A brush deck is closed at one end by a 4 mm steel door that cleaning staff take off by hand, often every week. Three identical anchor points on the deck's 3 mm sheet-steel roof receive the door's M6 × 16 thumb screws. The screw axis lies 13 mm above the roof, and the door bears flat against the deck's end; at one of the three points a 2 mm tray flange is clamped as well. The door's top edge is 28 mm above the roof, and the anchor should stay below it. Hand tightening pulls with roughly 800 N. Dust and grit are everywhere. The yearly need is 900.

Frequent hand tightening in grit wears short threads, so thread length decides this part. A tab bent up from the 3 mm roof would give only half a screw diameter. A 12 mm thick block gives two diameters: the screw engages 12 mm behind the door alone, and 10 mm where the tray flange is clamped too.

The block is sawn from S235 flat bar, 20 mm wide and 24 mm high, which keeps it 4 mm under the door's edge. An M6 thread goes right through at 13 mm height, so dirt is pushed out at the back and doesn't pack in a blind hole.

It is welded to the roof with its outer face flush with the deck's end. The door then closes on solid metal, and the 800 N clamps the two together without bending the roof.

The model, in build123d:

```python
"""Door lug."""

from build123d import *

RIGHT = (-1, 0, 0)
FOOT = (Align.CENTER, Align.CENTER, Align.MIN)


def spots(points, way, on=Plane.XY):
    """Places for fasteners, with z pointing out of the work."""
    return [on.location * Plane(p, z_dir=way).location for p in points]


def down(places, depth):
    return [place * Pos(0, 0, -depth) for place in places]


def holes(places, d, depth, above=0):
    with Locations(*down(places, depth)):
        Cylinder(d / 2, depth + above, align=FOOT, mode=Mode.SUBTRACT)


def block(x0, x1, y0, y1, z0, z1, mode=Mode.ADD):
    with Locations((x0, y0, z0)):
        Box(x1 - x0, y1 - y0, z1 - z0, align=Align.MIN, mode=mode)


DECK_TOP = 130
DOOR_LUG = (12, 20, 24)
DOOR_SCREW_Z = 143

thickness, width, height = DOOR_LUG
with BuildPart() as p:
    block(0, thickness, -width / 2, width / 2, 0, height)
    holes(spots([(0, 0, DOOR_SCREW_Z - DECK_TOP)], RIGHT), 6, thickness)

result = p.part
```
